Six 254 nm lamps stand in upright channels round a painted aluminium column. The paint would swallow the light that goes backward. Each channel needs a lining that throws it out into the room.

Measured from the column's axis, along the channel's middle:
- Channel: flat back 18 mm wide at 62 mm; straight flanks to mouth edges at 91.1 mm, ±27.0 to the sides; 920 mm long between two end plates.
- Lamp: 19 mm across, axis at 84 mm. Its holders are 26 mm across.
- In the back, on its centreline, the column has 12 mm wire holes 13 mm from each end and 3.1 mm holes 34 mm from each end.
- The lining carries no load but sees UV-C and warmth for its whole life. Wiping cloths must not catch on it.
- It goes in from the front, before the lamps.

1,800 a year.

Bright aluminium reflects 254 nm well and does not age under it, so I line the channel with 0.46 mm 1050-H14 sheet and a thin, bright anodised layer. The sheet carries nothing and the column backs it everywhere, so it can be this thin.

It follows the channel: an 18 mm back and two flanks, made with two bends after laser cutting. The flanks stop 1 mm short of the mouth's edges, so nothing stands out for a cloth to catch. At 919 mm it has 0.5 mm of play to each end plate.

Near each end there is a 12 mm hole in line with the column's, so one grommet goes through both sheets, and a 3.1 mm hole for a 3 mm blind rivet, set from the front. Two rivets hold it.

CAD program (build123d, mm):

```python
"""Reflector. Lines one channel; the origin is on the channel's back, at the column's foot."""

import math
from build123d import *

T_FOIL = 0.46
TOWER_D = 190
RIB_ANGLE = 27
CHANNEL_R = 62
CHANNEL_BACK = 18
LAMPS = 6
WIRE_HOLE_D = 12
WIRE_HOLE_Z = 13
RIVET_Z = 34
RIVET_HOLE = 3.1
REFLECTOR_PLAY = 0.5
COLUMN_L = 920
MOUTH = (TOWER_D / 2 * math.cos(math.radians(180 / LAMPS - RIB_ANGLE / 2)), TOWER_D / 2 * math.sin(math.radians(180 / LAMPS - RIB_ANGLE / 2)))
LEFT = (1, 0, 0)


def facing(point, way):
    """A plane through point with its z along way."""
    return Plane(origin=point, x_dir=(0, 1, 0) if way[0] else (1, 0, 0), z_dir=way)


def bent(plane, path, t, r=None):
    """Section of a bent sheet. path follows one face through the corners; the metal lies on its left; r is the inside radius."""
    r = r or t
    points = [Vector(p) for p in path]
    ways = [(b - a).normalized() for a, b in zip(points, points[1:])]
    normals = [Vector(-w.Y, w.X) for w in ways]
    other = [p + (a + b) * (t / (1 + a.dot(b))) for p, a, b in zip(points, normals[:1] + normals, normals + normals[-1:])]
    with BuildSketch(plane) as section:
        Polygon(*points, *other[::-1], align=None)
        for near, far, a, b in zip(points[1:], other[1:], ways, ways[1:]):
            outside, inside = (near, far) if a.cross(b).Z > 0 else (far, near)
            fillet(section.vertices().sort_by_distance(inside)[0], r)
            fillet(section.vertices().sort_by_distance(outside)[0], r + t)
    return section.sketch


wing = Vector(MOUTH[0] - CHANNEL_R, MOUTH[1] - CHANNEL_BACK / 2)
tip = wing.normalized() * (wing.length - 1)
with BuildPart() as reflector:
    extrude(bent(Plane.XY.offset(REFLECTOR_PLAY), [(tip.X, CHANNEL_BACK / 2 + tip.Y), (0, CHANNEL_BACK / 2), (0, -CHANNEL_BACK / 2), (tip.X, -CHANNEL_BACK / 2 - tip.Y)], T_FOIL, 1),
            COLUMN_L - 2 * REFLECTOR_PLAY)
    for d, from_end in ((WIRE_HOLE_D, WIRE_HOLE_Z), (RIVET_HOLE, RIVET_Z)):
        with Locations(facing((0, 0, from_end), LEFT), facing((0, 0, COLUMN_L - from_end), LEFT)):
            Hole(d / 2, 2)

result = reflector.part
```
